Under the front right corner of a cabinet's roof, a short arm must reach left from the corner post and hold the sheet down by one M5 stud; allow 200 N from a hand leaning on its free end. Measured from the post's inner side, its front face and the roof's underside, the stud points down 128.5 mm to the left and 75 mm back, and a clear roof window begins 191.5 mm to the left and needs 3 mm of air; a 3 mm end cap will close the arm. The post is 70 mm deep with a roof rail's side continuing flush behind it, a door's folded edge reaches 20.5 mm back, another edge of the window lies 123 mm back, and 20 are needed a year.

The arm is a cantilever with its root partly on the post and partly on the rail behind it. I use 90 x 70 x 3 tube in S235, laid flat: 90 mm fits the 102.5 mm between door and window and gives weld length on both neighbours. It is sawn to 185.5 mm, which with the 3 mm cap ends 3 mm short of the window.

The 200 N load makes 37 N m at the root. With a section modulus near 20,000 mm³ that is about 2 MPa, and the free end sinks by less than 0.01 mm.

The stud passes a 7 mm hole in the upper wall. Directly below it, an 18 mm hole in the lower wall lets a socket bring the nut up inside the tube. Both are drilled in a jig before welding, and the piece is powder coated with the frame.

The part in CadQuery (millimetres):

```python
"""Front top rail.

x runs to the right from the cabinet's middle, and the post's inner side is at x = 608.5. y runs back and z up from the tube's axis,
which lies 75 behind the post's front face and 35 under the roof's underside.
"""

import cadquery as cq

STUD_HOLE = 7
NUT_ACCESS = 18
WIDTH = 1400
SKIN = 1.5
SIDE_X = WIDTH / 2
POST_W, POST_D, POST_WALL = 90, 70, 3  # one tube for the corner posts and the roof rails, this arm among them
POST_X = SIDE_X - SKIN - POST_W / 2
BAY_X = POST_X - POST_W / 2
CAP_T = 3
WINDOW_X = 420
STUB_STUD_X = 480


def tube(plane, size, wall, length):
    """EN 10219 hollow section."""
    outer = cq.Workplane(plane).rect(*size).extrude(length).edges("|X").fillet(2 * wall)
    bore = (
        cq.Workplane(plane)
        .rect(size[0] - 2 * wall, size[1] - 2 * wall)
        .extrude(length)
        .edges("|X")
        .fillet(wall)
    )
    return outer.cut(bore)


def stud_holes(rail, points):
    """In a top rail: each stud's hole above, and the way to its nut below."""
    return (
        rail.copyWorkplane(cq.Workplane("XY", origin=(0, 0, POST_D / 2)))
        .pushPoints(points)
        .circle(STUD_HOLE / 2)
        .cutBlind(-POST_WALL)
        .copyWorkplane(cq.Workplane("XY", origin=(0, 0, -POST_D / 2)))
        .pushPoints(points)
        .circle(NUT_ACCESS / 2)
        .cutBlind(POST_WALL)
    )


rail = tube(
    cq.Plane.named("YZ", origin=(WINDOW_X + CAP_T, 0, 0)),
    (POST_W, POST_D),
    POST_WALL,
    BAY_X - WINDOW_X - CAP_T,
)
rail = stud_holes(rail, [(STUB_STUD_X, 0)])

result = rail
```
